A pump's cooling coil is wound in two lengths, because the body is widest between its ends. This piece joins them.

- Both lengths are 10 × 1 mm stainless tube and meet end to end.
- At the joint the coil curves with a radius of about 130 mm and climbs 25 mm a turn.
- The pipes lie against the pump's wall on both sides of the joint and are brazed to it, so nothing may stand out from them.
- The upper length is screwed on to the joint along the coil's own curve.
- 130 l/h of water passes, at under 1 m/s.
- Water pressure is up to 5 bar, and the joint must not leak.
- Need: 300 a year.

A coupling round the pipes would lift them off the wall, so the joint is a brazed lap inside them. The liner is a short piece of thin stainless tube, 7.94 mm outside, in pipes of 8 mm bore. That leaves 0.03 mm a side for the filler.

It must be curved. A straight piece of the same length, 22.6 mm, would stand off the coil's line by 22.6²/(8 × 130) = 0.5 mm and would not go in. I therefore cut it from a ring of tube wound to the coil's radius and pitch.

Each pipe gets 11 mm of lap. Water at 5 bar pushes the ends apart with 0.5 × π/4 × 8² = 25 N, which is only 0.09 MPa in the braze.

The wall is 0.4 mm, which keeps a bore of 7.1 mm: 36 cm³/s ÷ 0.40 cm² = 0.9 m/s. A 0.6 mm wall would leave 6.7 mm and exceed the limit.

The part in CadQuery (millimetres):

```python
"""Coil liner."""

from math import hypot, sqrt
import cadquery as cq

WALL, BORE_R, BULGE_R = 2, 77.5, 123
FLARE_Z = 272
BULGE_Z = 428
SHOULDER_Z = 497
PIPE_D, BRAZE = 10, 0.05
LIE = PIPE_D / 2 + BRAZE  # from a wall to the middle of the pipe on it
COIL_Z = 202
PITCHES = [27] * 10 + [25.4] * 25 + [25] * 11 + [29] * 4  # by quarter turns: barrel, flare, bulge, shoulder
BUTT = 35  # the spiral is two lengths of stepped quarter turns, which meet at this one
LINER_D, LINER_WALL, LINER_ARC = 7.94, 0.4, 10  # 5/16 inch tube, lap-brazed inside both lengths where they meet


def coil_r(z):
    """From the axis to the middle of a pipe that lies on the body at height z."""
    slope, off = (BULGE_R - BORE_R) / (BULGE_Z - FLARE_Z), WALL + LIE
    on_flare = BORE_R + slope * (z - FLARE_Z) + off * hypot(1, slope)
    on_shoulder = BULGE_R + SHOULDER_Z - z + off * sqrt(2)
    return min(max(BORE_R + off, on_flare), BULGE_R + off, on_shoulder)


def middle(quarter):
    """Height of the middle of a quarter turn."""
    return COIL_Z + sum(PITCHES[:quarter]) / 4 + PITCHES[quarter] / 8


# each quarter turn takes the mean radius of its two neighbours
r = (coil_r(middle(BUTT - 1)) + coil_r(middle(BUTT + 1))) / 2
pitch = PITCHES[BUTT]

# the path starts at the origin and heads along +x
path = (
    cq.Wire.makeHelix(pitch, pitch * LINER_ARC / 360, r)
    .rotate(cq.Vector(0, 0, 0), cq.Vector(0, 0, 1), -90)
    .translate(cq.Vector(0, r, 0))
)

result = (
    cq.Workplane("YZ")
    .circle(LINER_D / 2)
    .circle(LINER_D / 2 - LINER_WALL)
    .sweep(cq.Workplane(obj=path), isFrenet=True)
)
```
